A 6 mm motor in a toy drives its wheel through a worm stage. Design the worm. Datum: the motor's front face.

- Shaft: 0.8 mm, 4 mm long, turning at about 7,500 rpm.
- Mating wheel: nylon, 18 straight teeth, module 0.3, 2 mm wide, axis at right angles to the shaft, 4.2 mm from it and 3.4 mm ahead of the face.
- Reduction: 18 to 1, and the wheel must not be able to drive the motor.
- Right-hand thread.
- Clear of the motor's face by at least 0.6 mm, because a 0.5 mm nose stands there; clear of a rib 2.1 mm from the shaft's axis.
- Tooth force up to 1.6 N when the toy's wheel is forced.
- The fit on the shaft must be repeatable without a gauge.
- 400,000 a year.

Eighteen to one on 18 teeth means a single start, with a lead of π × 0.3 = 0.94 mm. The wheel's 5.4 mm pitch diameter and the 4.2 mm centres leave 3 mm for the worm's. The lead angle is then 5.7 degrees, so it holds at any friction above 0.10. Greased plastic can come near that, so the hold is to be tested.

It is moulded in acetal, which slides well on nylon. The thread is 3.6 mm over the tips and clears the rib by 0.3 mm. It is thinned by 0.06 mm, which gives running room to wheel teeth that are straight and not set to the lead.

The length is 4.5 mm, from 0.8 to 5.3 mm ahead of the motor, so the teeth in mesh stay well inside the thread. The bore is 0.785 mm for a press fit, with a small funnel at its mouth. It is blind and 3.2 mm deep: the worm is pushed until the shaft bottoms, which sets the 0.8 mm gap by itself.

The part in CadQuery (millimetres):

```python
"""Worm. One start, right-handed. z = 0 is the end toward the motor, 0.8 ahead of the motor's face. The shaft enters there and bottoms in the bore; a groove lies toward +x over the worm wheel."""

import math
import cadquery as cq

MODULE = 0.3
PINION_TEETH = 9
GEAR_TEETH = 27
WORM_D, WORM_L, WORM_OFF, WORM_THIN, WORM_GRIP = 3, 4.5, 0.8, 0.06, 0.015
WORM_LEAD = math.pi * MODULE
PIN_LEAN = 35  # degrees; the mating wheel's axis stands above the toy wheel's axle, leaning back by this
GEAR_CENTRES = MODULE * (PINION_TEETH + GEAR_TEETH) / 2
PIN_Y = -GEAR_CENTRES * math.sin(math.radians(PIN_LEAN))
MOTOR_SHAFT = 0.8
MOTOR_OUT = 4
MOTOR_Y = -6.5

tip, root, flank = WORM_D / 2 + MODULE, WORM_D / 2 - 1.25 * MODULE, math.tan(math.radians(20))
half = lambda r: WORM_LEAD / 4 + WORM_THIN / 2 + (r - WORM_D / 2) * flank
first = (PIN_Y - MOTOR_Y - WORM_OFF) % WORM_LEAD - 2 * WORM_LEAD

path = cq.Wire.makeHelix(WORM_LEAD, WORM_LEAD, WORM_D / 2)
turn = (
    cq.Workplane("XZ")
    .polyline([(root, -half(root)), (tip + 0.05, -half(tip + 0.05)), (tip + 0.05, half(tip + 0.05)), (root, half(root))])
    .close()
    .sweep(path, isFrenet=True)
)

worm = (
    cq.Workplane("XY")
    .cylinder(WORM_L, tip, centered=(True, True, False))
    .rotate((0, 0, 0), (0, 0, 1), 45)
)
for k in range(8):
    worm = worm.cut(turn.translate((0, 0, first + k * WORM_LEAD)))
worm = worm.cut(
    cq.Workplane("XY").circle((MOTOR_SHAFT - WORM_GRIP) / 2).extrude(MOTOR_OUT - WORM_OFF)
)
worm = worm.cut(
    cq.Workplane(obj=cq.Solid.makeCone(MOTOR_SHAFT / 2 + 0.15, MOTOR_SHAFT / 2 - 0.1, 0.3))
)

result = worm
```
